A gimbal's control board needs a cover against fingers, snow dust and loose leads inside a drone's nose. Heights count from the board's underside. The board is 38 × 32 × 1.2 mm with 2.4 mm holes at x ±15; it rests on two plastic bosses and is ringed by a tray rim of 41.2 × 35.2 mm, all at height 0. A metal motor lies 5.5 mm below, open to the bosses' bores, and nothing may touch it. Ribs of the hull come down to about 8 mm over the front edge. Four leads of 1.1 mm enter at the middle of the rear edge, and the cover carries no load but its own fixing. The quantity is 3,000 a year.

Height is the tight dimension. The ribs leave 8 mm, so the cover is 7 mm high, with a 1.2 mm roof and 4.6 mm of room above the board. Its outline of 41.2 × 35.2 mm stands on the tray's rim.

PC-ABS, injection moulded, is tough enough at this wall and needs no finish.

Two tubes reach down from the roof and press on the board, so the same two screws hold cover and board. The heads sink into the tubes and stay below the roof. I use 2.2 × 8 mm screws for plastics. The plastic under each head is 2.2 mm thick, so the tip goes 8 - 2.2 - 1.2 = 4.6 mm into the boss and stops 0.9 mm short of the motor. With a 1.2 mm seat it would touch.

A door 9 mm wide and 4.6 mm high in the rear wall lets the leads in. It is open at the rim, so the mould needs no slide.

The model, in build123d:

```python
"""Gimbal lid."""

import math
from build123d import *

CUT = Mode.SUBTRACT
SIDES = (1, -1)
DRAFT = 1
CLEAR = 2.5
POCKET = 4.8
TUBE = 7.2
LID_SEAT = 1.4
GIMBAL_BOARD = (38, 32, 1.2)
GIMBAL_SCREW_X = 15
GIMBAL_LID_H = 7
GIMBAL_LID_SEAT = 2.2  # under its screws' heads, so that their tips stay clear of the motor below


def slope(degrees):
    return math.tan(math.radians(degrees))


def outline(corners, z=0, inset=0, plane=Plane.XY):
    """A closed wire through corners (x, y, radius), anticlockwise, each edge moved in by its inset."""
    count = len(corners)
    insets = inset if isinstance(inset, list) else [inset] * count
    points = [Vector(c[0], c[1], z) for c in corners]
    ways = [(points[(k + 1) % count] - points[k]).normalized() for k in range(count)]
    ends = []
    for k, (point, corner) in enumerate(zip(points, corners)):
        a, b, before, after = ways[k - 1], ways[k], insets[k - 1], insets[k]
        turn = math.atan2(a.cross(b).Z, a.dot(b))
        point += (b * before - a * after) / math.sin(turn)
        radius = corner[2] and max(corner[2] - math.copysign(1, turn) * (before + after) / 2, min(corner[2], 0.8))
        run = radius * math.tan(abs(turn) / 2)
        middle = point + (b - a).normalized() * (radius / math.cos(turn / 2) - radius)
        ends.append([plane.from_local_coords(p) for p in (point - a * run, middle, point + b * run)])
    edges = []
    for k, corner in enumerate(corners):
        if corner[2]:
            edges.append(Edge.make_three_point_arc(*ends[k]))
        edges.append(Edge.make_line(ends[k][2], ends[(k + 1) % count][0]))
    return Wire(edges)


def prism(corners, z0, z1, inset0=0, inset1=None, plane=Plane.XY):
    """A solid on that outline from z0 to z1, with the inset that it has at each."""
    if inset1 is None:
        return Solid.extrude(Face(outline(corners, z0, inset0, plane)), plane.z_dir * (z1 - z0))
    return Solid.make_loft([outline(corners, z0, inset0, plane), outline(corners, z1, inset1, plane)], ruled=True)


def drafted(corners, z0, z1, inset=0, draft=DRAFT, plane=Plane.XY):
    """The same, narrowing from z0 to z1 by the draft."""
    return prism(corners, z0, z1, inset, inset + abs(z1 - z0) * slope(draft), plane)


def oblong(x0, x1, y0, y1, r=0):
    (x0, x1), (y0, y1) = sorted((x0, x1)), sorted((y0, y1))
    return [(x0, y0, r), (x1, y0, r), (x1, y1, r), (x0, y1, r)]


def centred(width, length, r=0, x=0, y=0):
    return oblong(x - width / 2, x + width / 2, y - length / 2, y + length / 2, r)


def peg(x, y, z0, z1, d, draft=0.0):
    """A round post, d across at z0, that widens toward z1 by the draft."""
    plane, height = Plane((x, y, z0), x_dir=(1, 0, 0), z_dir=(0, 0, z1 - z0)), abs(z1 - z0)
    return Solid.make_cone(d / 2, d / 2 + height * slope(draft), height, plane) if draft else Solid.make_cylinder(d / 2, height, plane)


def lid_body(size, height, wall=0, lean=DRAFT):
    return drafted(centred(*size, 3.5), -bool(wall), height - wall, wall, lean)


def boxed_lid(size, height, screws, board_top, seat=LID_SEAT, wall=1.2):
    """A cover whose two sunk screws also clamp the board under it."""
    with BuildPart() as lid:
        add(lid_body(size, height))
        fillet(lid.edges().group_by(Axis.Z)[-1], 1)
        add(lid_body(size, height, wall), mode=CUT)
        for x, y in screws:
            add(peg(x, y, board_top, height - 0.5, TUBE - 0.4, DRAFT))
            add([peg(x, y, board_top + seat, height + 1, POCKET - 0.2, DRAFT), peg(x, y, -1, height, CLEAR)], mode=CUT)
    return lid.part


GIMBAL_LID = ([v + 3.2 for v in GIMBAL_BOARD[:2]], GIMBAL_LID_H, [(s * GIMBAL_SCREW_X, 0) for s in SIDES], GIMBAL_BOARD[2])


def lead_door():
    return drafted(centred(9, 6, 0, 0, GIMBAL_BOARD[1] / 2 + 1), -1, 4.6, draft=3)


with BuildPart() as lid:
    add(boxed_lid(*GIMBAL_LID, GIMBAL_LID_SEAT))
    add(lead_door(), mode=CUT)

result = lid.part
```
